The middle of a robotic mower's nose guides it onto two charging pins and takes a frontal knock of 0.4 J. From the floor under the blade axis, nose toward −y, the pins need openings of at least 30 x 15 mm at x ±47, z 107, and contact screws behind them reach forward to y −176.3. Bosses for 3.9 mm screws from below end at z 77.5, at x ±93.5, y −170.5; the tub's front wall stands at y −166.5 at z 128 and 0.5 further forward at z 80. Bumpers join along seams from x ±107 at z 40 to ±95 at z 93, the cover above ends at z 103.6 but for an arched opening 162 mm wide and up to z 132.4, and grass must reach a comb, x ±87.4, y −167 to −181 and up to z 74, whose bars stand free below their rail at z 59. Sun and rain; 30,000 a year.

This is a show face in the sun, so it is ASA, 2.5 mm thick, and the mould opens forward so that the cavity forms both charging openings. They are 32 x 16 mm at the face, taper by 3° and have a 45° chamfer of 0.8 mm, which helps a pin that arrives slightly off.

Two tabs, 3 mm thick, carry the piece, but a frontal knock would bend them. Four hollow rests therefore reach back from the skin to within 0.15 mm of the tub's wall and pass the blow on to it. They are tubes of 6.6 mm with a 3.8 mm bore, since solid pegs would leave sink marks on the face. A tab that ran into the 2.5 mm skin at its full 3 mm would leave such marks too. Each therefore meets the skin through three ribs only, 1.5 mm thick and 6 mm deep, with gaps of 1.9 mm between them. Together the ribs are about twice as strong in bending as the tab. A slide from below forms these gaps and the tab's screw hole, which lies across the mould's opening. It runs 4.5° backward on its way down, since the skin's inner face leans by up to 4° there, and the tab's front end and hole lean by 5° to let it go.

Below, an arch opens the skirt for the grass, 193 mm wide at the bottom and 168 mm at z 66. At z 59, where the comb's free bars end, it is 175 mm wide, like the comb. The back is cut flat to clear the contact screws. Round x ±85 the same cut would also take the skin's top edge, which would thin to nothing at z 100, 3 mm too low, and leave a gap under the cover. Beyond x ±78, where there are no contact screws, the cut therefore lies further back, at y −173, and the skin keeps its full thickness up to z 103. Each seam keeps 0.2 mm on this side.

The model, in build123d:

```python
"""Fascia."""

import math
from functools import cache
from build123d import *

DRAFT = 0.6
WALL = 2.5
SEAM = 0.4  # gap between two covers
BIG_HOLE = 4.6
SKIRT_Z, CREASE_Z, CHAMFER_Z = 40, 93, 103
BUMPER_SEAM = [(107, SKIRT_Z), (95, CREASE_Z)]
FASCIA_Y, BEZEL_Y = -186.5, -181.5
BEZEL_FACE = [(69.5, 94.5), (64, 119, 2), (0, 122, 1000)]
BEZEL_RIM = [(82, 94), (76, 129.5, 15), (0, 133, 1200)]
COMB_ARCH = [(97, SKIRT_Z - 1), (84, 66, 3)]
SLOT_X, SLOT_Z, SLOT_SIZE, SLOT_CHAMFER = 47, 107, (32, 16), 0.8
FASCIA_SCREW, FASCIA_RESTS = (93.5, -170.5), [(12, 114), (18, 84)]
RIM = [(76, -165, 60), (103, -160, 22), (130.3, -126, 25), (134.5, -20, 400), (134.5, 240, 13), (90, 240, 10), (66, 222, 15)]
RIM_Z = 128
RIM_HALF = 1.5
NOSE_Y = RIM[0][1]
FLOOR = 3
DECK_Z = 78
TAB_Z = DECK_Z - 0.5
SLIDE_DRAFT = 5  # on tabs and screw holes, whose slide follows the skin's leaning inner face
ALONG_X = Plane.YZ
FORWARD = Plane.XZ


def both(half):
    """A symmetric outline from its half on +x."""
    return [*half, *[(-p[0], *p[1:]) for p in reversed(half) if p[0]]]


def pair(spots):
    """Each spot and its mirror image."""
    return [(side * x, *rest) for x, *rest in spots for side in (1, -1)]


def block(x0, y0, x1, y1, r=0):
    return [(x0, y0, r), (x1, y0, r), (x1, y1, r), (x0, y1, r)]


def centred(size, r=0, more=0):
    return block(-size[0] / 2 - more, -size[1] / 2 - more, size[0] / 2 + more, size[1] / 2 + more, r)


def turns(corners):
    """Each corner with its radius and the directions in which the outline comes and goes."""
    points = [Vector(*c[:2]) for c in corners]
    for k, c in enumerate(corners):
        yield points[k], c[2] if len(c) > 2 else 0, (points[k] - points[k - 1]).normalized(), (points[(k + 1) % len(points)] - points[k]).normalized()


def grown(corners, by):
    """The outline offset outward."""
    hand = math.copysign(1, sum(a[0] * b[1] - a[1] * b[0] for a, b in zip(corners, [*corners[1:], corners[0]])))
    out = []
    for point, r, come, go in turns(corners):
        point = point + (come + go).cross(Vector(0, 0, hand)) * (by / (1 + come.dot(go)))
        out.append((point.X, point.Y, max(r + by * hand * math.copysign(1, come.cross(go).Z), 0.1) if r else 0))
    return out


def outline(corners, z=0):
    """The lines and arcs of an outline, at height z."""
    arcs = []
    for point, r, come, go in turns(corners):
        point, half = point + Vector(0, 0, z), math.radians(come.get_angle(go)) / 2
        arcs.append((point - come * r * math.tan(half), point + (go - come).normalized() * r * (1 / math.cos(half) - 1), point + go * r * math.tan(half)) if r else (point,))
    edges = []
    for this, following in zip(arcs, [*arcs[1:], arcs[0]]):
        edges += [Edge.make_three_point_arc(*this)] if len(this) == 3 else []
        edges.append(Edge.make_line(this[-1], following[0]))
    return edges


def drafted(shape, z0, z1, draft=DRAFT, true_at=None):
    """An outline extruded from z0 to z1. It narrows on the way, and has its stated size at z0 or at true_at."""
    slope = math.tan(math.radians(draft)) * math.copysign(1, z1 - z0)
    low, high = sorted((z0, z1))
    by = [slope * ((z0 if true_at is None else true_at) - z) for z in (low, high)]
    if not isinstance(shape, list):
        base = Plane.XY.offset(low)
        return Solid.make_cone(shape / 2 + by[0], shape / 2 + by[1], high - low, base) if draft else Solid.make_cylinder(shape / 2, high - low, base)
    if not draft:
        return Solid.extrude(Face(Wire(outline(shape, low))), (0, 0, high - low))
    lower, upper = outline(grown(shape, by[0]), low), outline(grown(shape, by[1]), high)
    faces = [Face(Wire(lower)), Face(Wire(upper))]
    for a, b in zip(lower, upper):
        if a.geom_type == GeomType.LINE:
            faces.append(Face(Wire.make_polygon([a @ 0, a @ 1, b @ 1, b @ 0])))
        else:
            faces.append(Face.revolve(Edge.make_line(a @ 0, b @ 0), math.degrees(a.length / a.radius), Axis(a.arc_center, (a @ 0 - a.arc_center).cross(a % 0))))
    return Solid(Shell(faces))


def blended(*levels):
    """A ruled loft through (outline, height) levels."""
    return Solid.make_loft([Wire(outline(corners, z)) for corners, z in levels], ruled=True)


def across(profile, half=300):
    """A side profile of (y, z) corners extruded right across the mower."""
    return ALONG_X * drafted(profile, -half, half, 0)


def pad(shape, z0, z1, draft=DRAFT, on=Plane.XY, true_at=None):
    add(on * drafted(shape, z0, z1, draft, true_at))


def pocket(shape, z0, z1, draft=DRAFT, on=Plane.XY, true_at=None):
    add(on * drafted(shape, z0, z1, draft, true_at), mode=Mode.SUBTRACT)


def cut(solids):
    add(solids, mode=Mode.SUBTRACT)


def beside_seam(by):
    """All that lies outboard of the slanted seam between fascia and bumper."""
    (x0, z0), (x1, z1) = BUMPER_SEAM
    x = lambda z: x0 + (x1 - x0) * (z - z0) / (z1 - z0) + by
    return FORWARD * drafted([(x(10), 10), (250, 10), (250, 140), (x(140), 140)], -100, 250, 0)


@cache
def fascia_skin(inside=0.0):
    """The middle of the skirt with the bezel on it, as a solid that is open to the rear."""
    def level(z, back, bevel, seam):
        return both([(70, FASCIA_Y + back + inside, 40), (bevel, FASCIA_Y + back + 4.2 + inside), (seam + 2, FASCIA_Y + back + 2 + (seam - 95) / 7 + inside), (seam + 2, -160 + inside)]), z
    levels = [level(SKIRT_Z - inside, 0.9, 96, BUMPER_SEAM[0][0]), level(CREASE_Z - inside / 3, 0, 87, BUMPER_SEAM[1][0]), level(CHAMFER_Z - inside / 3, 6.5, 84.5, 93)]
    deeper = lambda half, by: both([(half[0][0], half[0][1] - by), *half[1:]])
    face, rim = grown(deeper(BEZEL_FACE, inside / 2), -inside / 5), grown(deeper(BEZEL_RIM, 2 * inside), -inside)
    bezel = FORWARD * blended((face, -FASCIA_Y - 0.4 - inside), (rim, -BEZEL_Y - inside * 0.9), (grown(rim, 0.3), 170 - inside))
    return blended(*levels).fuse(bezel)


def fascia_screw_holes():
    return [Pos(x, y) * drafted(BIG_HOLE, TAB_Z + 1, TAB_Z - 4, -SLIDE_DRAFT, true_at=TAB_Z) for x, y in pair([FASCIA_SCREW])]


@cache
def make_fascia():
    """The middle of the skirt, with the bezel and the two charging slots."""
    with BuildPart() as fascia:
        add(fascia_skin())
        cut(fascia_skin(WALL))
        # The flat back clears the contact screws; further out it lies deeper and spares the skin's top edge
        cut(across([(-177.6, 0), (-100, 0), (-100, CHAMFER_Z + 1), (-177.6, CHAMFER_Z + 1)], 78))
        cut(across([(-173, 0), (-100, 0), (-100, 150), (-176.5, 150), (-176.5, CHAMFER_Z + 0.3), (-173, CHAMFER_Z + 0.3)]))
        cut([beside_seam(-SEAM / 2), beside_seam(-SEAM / 2).mirror(Plane.YZ)])
        pocket(both(COMB_ARCH), 170, 195, -1, on=FORWARD, true_at=-FASCIA_Y)
        for x in (SLOT_X, -SLOT_X):
            with Locations((x, 0, SLOT_Z)):
                pocket(centred(SLOT_SIZE, SLOT_SIZE[1] / 2 - 0.4), -FASCIA_Y + 1, -FASCIA_Y - 5, 3, on=FORWARD)
                pocket(centred(SLOT_SIZE, SLOT_SIZE[1] / 2 - 0.4 + SLOT_CHAMFER, SLOT_CHAMFER), -FASCIA_Y, -FASCIA_Y - 1.8, 45, on=FORWARD, true_at=-FASCIA_Y - 0.4)
        for x, y in pair([FASCIA_SCREW]):  # tabs under the two bosses, screwed from below
            pad(block(x - 4.5, y - 5.2, x + 4.5, y + 5, 0.5), TAB_Z, TAB_Z - FLOOR, SLIDE_DRAFT)
            # Only three thin ribs join the tab to the skin, so that the face shows no sink marks
            add([drafted(block(x + dx - 0.75, FASCIA_Y, x + dx + 0.75, y - 4.3), TAB_Z, TAB_Z - 6) & fascia_skin(WALL / 2) for dx in (-3.4, 0, 3.4)])
        cut(fascia_screw_holes())
        for x, z in pair(FASCIA_RESTS):  # they pass a knock on the fascia to the tub's leaning wall
            with Locations((x, 0, z)):
                pad(6.6, -FASCIA_Y - 2, -NOSE_Y + RIM_HALF + 0.15 + (RIM_Z - z) * math.tan(math.radians(DRAFT)), on=FORWARD)
                pocket(3.8, -NOSE_Y, -FASCIA_Y - WALL - 0.5, on=FORWARD)
    return fascia.part


result = make_fascia()
```
